Design the moving member of a 150 mm caliper, with its two jaws. Datum: x = 0 at the moving outside face, y = 0 on the beam's centreline, z = 0 on the beam's back.

1. Beam: 16 x 3.5 mm, edges broken by 0.3. Datum edge y -8; a 0.5 mm spring leaf, 46 long, goes in at the other edge.
2. M2 screws at x 13 and 51 and an M2.5 at x 35, all at z 1.6, press the leaf.
3. Outside face: y -17.5 to -48. Inside edge: x -5, y 19 to 29, passing behind a fixed jaw whose back is z 0.
4. A circuit board rests at z 3.65, pressed down with about 50 N. Two screw heads, 3.2 mm across, hang 1.3 mm below it at (26, ±11.3).
5. A housing is screwed on from behind: M1.6 at (9, ±11.3), (46, 11.3), (55.5, -13.2).
6. A depth rod, which lies in a groove in the beam's back, is held by M1.6 screws at (44, 0) and (54, 0), adjustable by 0.2.
7. A thumb roller with a 4 mm neck, 3 mm long between 13.2 mm discs, turns at (71.8, -14).
8. 100 N squeeze at y -43; faces 50 HRC, rustproof; 50,000 a year.

The jaws and guides must be hard and rust resistant, so this is one piece of 420 stainless: blanked, milled, drilled, hardened and ground.

A 2 mm floor joins two rails. The channel between them is 17 mm wide: 16 for the beam and 1 for the leaf. Four lips, 0.8 mm thick, reach 1.2 mm over the beam with 0.05 mm of play. They stand only at the rails' ends, 48.6 mm apart, so the 46 mm leaf goes in between.

Three seats on each rail, 0.15 mm high, carry the board clear of the beam. Only these small areas need grinding to height.

The outside jaw is as thick as the beam. The inside jaw lies 0.1 mm behind the fixed one, so the knife edges pass without touching. A 2.8 mm thick hook holds the roller's neck in a 4.1 mm slot that opens toward the beam, which keeps the roller in. The rod's screws get 2 mm holes, for the 0.2 mm of adjustment.

CAD program (CadQuery, mm):

```python
"""Slider."""

import cadquery as cq
from math import radians, tan

BEAM_W = 16
BEAM_T = 3.5
HEAD = 13
EDGE = BEAM_W / 2
ROOT_R = 1.5  # the cutter's radius at the roots of the jaws
RELIEF = 0.5
FACE_Y, TIP_Y = -17.5, -EDGE - 40  # the outside measuring faces
TIP_L, TIP_LAND, TIP_ANGLE = 11, 1, 15
KNIFE_X, KNIFE_Y, KNIFE_TIP, SHOULDER = -5, 19, 29, 13.5  # the inside measuring edges
KNIFE_BEVEL_Y = 16
KNIFE_LAND = 0.15
MOVING_ANGLE = 25
INDEX = 0.5  # the near rail's left end, under the housing's left wall
SLIDER_L, BACK_T, RAIL_H = 59, 2, BEAM_T
CHANNEL_H = BEAM_T + 0.05  # up to the lips; the beam's broken edges clear what the wheel leaves in the corners
LIPS_X, LIP_Y, LIP_T = ((2.2, 6.8), (55.4, SLIDER_L)), (6.8, 10.5), 0.8  # at both ends of each rail a lip reaches over the beam's land
SEATS_X, SEAT_L = (14, 40, 51.5), 5  # on each rail three ground seats bear the board
GIB_GAP, RAIL_X, JAW_STEP_Y, LOBE_Y = 1, 1, -14.5, -18
KNIFE_GAP = 0.1  # the inside jaws pass each other without touching, however the slider leans in its play
ROLLER_AT, ROLLER_D, NECK_D = (71.8, -14), 13.2, 4
HOOK_X, HOOK_T, HOOK_R, HOOK_SLOT, HOOK_SLACK = 61, 2.8, 4.5, NECK_D + 0.1, 0.2
HOOK_END = ROLLER_AT[0] + HOOK_R
SLIDER_OUTLINE = [  # it reaches under the housing's left and side walls, and so is the housing's floor
    (-HEAD, -4.5, 0.5), (INDEX, -4.5, ROOT_R), (INDEX, FACE_Y + RELIEF), (0, FACE_Y), (0, TIP_Y), (RELIEF, TIP_Y), (7.5, -42.5, 2),
    (15.6, -SHOULDER, ROOT_R), (38, -SHOULDER, 12), (45, LOBE_Y, 8), (HOOK_END, LOBE_Y, 4),
    (HOOK_END, -EDGE - 1, 2), (SLIDER_L, -EDGE - 1, ROOT_R), (SLIDER_L, SHOULDER, 1), (KNIFE_X - RELIEF, SHOULDER, ROOT_R),
    (KNIFE_X - RELIEF, KNIFE_Y - RELIEF), (KNIFE_X, KNIFE_Y), (KNIFE_X, KNIFE_TIP), (KNIFE_X - RELIEF, KNIFE_TIP),
    (-9, 25.5, 3), (-HEAD, 12, 5)]
SCREW_Z, LOCK_X = 1.6, 35
GIB_SCREW_D = 2
GIB_SCREWS_X = (13, 51)
LOCK_D = 2.5
SMALL_CLEAR = 1.8
SMALL_SINK = 3.6
CASE_SCREWS = [(9, 11.3), (9, -11.3), (46, 11.3), (55.5, -13.2)]
BOARD_SCREWS = [(26, 11.3), (26, -11.3)]
POCKET_W, POCKET_D = 3.6, 1.5  # in the rails, for the heads of the board screws
ROD_SCREWS = [(44, 0), (54, 0)]
ROD_CLEAR = 2
ROD_POCKET_D = 1.1
STAND = 0.15  # the housing stands on the slider's rails; the board lies on their seats, this far above them and clear of the beam


def outline(corners):
    """A sketch through corners (x, y) or (x, y, radius)."""
    points = [c[:2] for c in corners]
    sketch = cq.Sketch().polygon(points + points[:1])
    for x, y, *radius in corners:
        if radius:
            sketch = sketch.reset().vertices(cq.selectors.NearestToPointSelector((x, y, 0))).fillet(radius[0])
    return sketch.reset()


def bevel(x, z, angle, side, up, y0, y1):
    """The wedge that a wheel takes off a jaw from y0 to y1. It starts on the edge (x, z) and runs toward side, up or down."""
    run = 6
    top = z + up * run * tan(radians(angle))
    return (
        cq.Workplane("XZ", origin=(0, y0, 0))
        .polyline([(x, z), (x + side * run, top), (x, top)]).close()
        .extrude(y0 - y1)
    )


slider = cq.Workplane("XY", origin=(0, 0, -BACK_T)).placeSketch(outline(SLIDER_OUTLINE)).extrude(BACK_T + RAIL_H)

# the lips
for x0, x1 in LIPS_X:
    for y in (LIP_Y[0], -LIP_Y[1]):
        slider = slider.union(
            cq.Workplane("XY", origin=(x0, y, RAIL_H))
            .box(x1 - x0, LIP_Y[1] - LIP_Y[0], CHANNEL_H + LIP_T - RAIL_H, centered=False)
        )

# the board's seats
seats = (
    cq.Workplane("XY", origin=(0, 0, RAIL_H))
    .pushPoints([(x, 0) for x in SEATS_X])
    .rect(SEAT_L, 2 * LIP_Y[1])
    .extrude(STAND)
    .cut(cq.Workplane("XY", origin=(0, GIB_GAP / 2, RAIL_H)).box(2 * SLIDER_L, BEAM_W + GIB_GAP, 2 * STAND))
)
slider = slider.union(seats)

# the channel, and the step on which the inside jaw passes behind the fixed one
slider = slider.cut(
    cq.Workplane("XY", origin=(SLIDER_L / 2, GIB_GAP / 2, 0))
    .box(SLIDER_L + 2, BEAM_W + GIB_GAP, CHANNEL_H, centered=(True, True, False))
)
slider = slider.cut(
    cq.Workplane("XY", origin=(RAIL_X - 2 * HEAD, -EDGE, 0))
    .box(2 * HEAD, 2 * KNIFE_TIP, CHANNEL_H, centered=False)
)
# beyond the beam's edge the step lies lower
slider = slider.cut(
    cq.Workplane("XY", origin=(RAIL_X - 2 * HEAD, EDGE, -KNIFE_GAP))
    .box(2 * HEAD, KNIFE_TIP, KNIFE_GAP, centered=False)
)
# the outside jaw is as thick as the beam
slider = slider.cut(
    cq.Workplane("XY", origin=(0, JAW_STEP_Y + TIP_Y, -BACK_T))
    .box(SLIDER_L, -TIP_Y, BACK_T, centered=(True, False, False))
)

for up in (1, -1):
    slider = slider.cut(bevel(0, (BEAM_T + up * TIP_LAND) / 2, TIP_ANGLE, 1, up, TIP_Y, TIP_Y + TIP_L))
    slider = slider.cut(
        cq.Workplane("XY", origin=(HOOK_X, ROLLER_AT[1], BEAM_T / 2 + up * (HOOK_T + RAIL_H) / 2))
        .box(2 * ROLLER_D, ROLLER_D, RAIL_H, centered=(False, True, True))
    )
slider = slider.cut(bevel(KNIFE_X, -KNIFE_GAP - KNIFE_LAND, MOVING_ANGLE, -1, -1, KNIFE_BEVEL_Y, KNIFE_TIP))

# the hook opens toward the beam, which keeps the roller in
slider = slider.cut(
    cq.Workplane("XY")
    .center(ROLLER_AT[0], ROLLER_AT[1] - HOOK_SLACK + HOOK_R)
    .slot2D(2 * HOOK_R + HOOK_SLOT, HOOK_SLOT, 90)
    .extrude(RAIL_H)
)

slider = slider.cut(
    cq.Workplane("XY", origin=(0, 0, RAIL_H))
    .pushPoints(BOARD_SCREWS)
    .circle(POCKET_W / 2)
    .extrude(-POCKET_D)
)

# the screws from the back, where the workplane's y runs the other way
back = cq.Workplane(cq.Plane(origin=(0, 0, -BACK_T), xDir=(1, 0, 0), normal=(0, 0, -1)))
slider = (
    slider.copyWorkplane(back)
    .pushPoints([(x, -y) for x, y in CASE_SCREWS])
    .cskHole(SMALL_CLEAR, SMALL_SINK, 90)
)
slider = (
    slider.copyWorkplane(back)
    .pushPoints([(x, -y) for x, y in ROD_SCREWS])
    .cboreHole(ROD_CLEAR, POCKET_W, ROD_POCKET_D)
)

for x, d in [(LOCK_X, LOCK_D), *[(x, GIB_SCREW_D) for x in GIB_SCREWS_X]]:
    slider = slider.cut(cq.Workplane("XZ", origin=(x, EDGE, SCREW_Z)).circle(d / 2).extrude(-SHOULDER))

result = slider
```
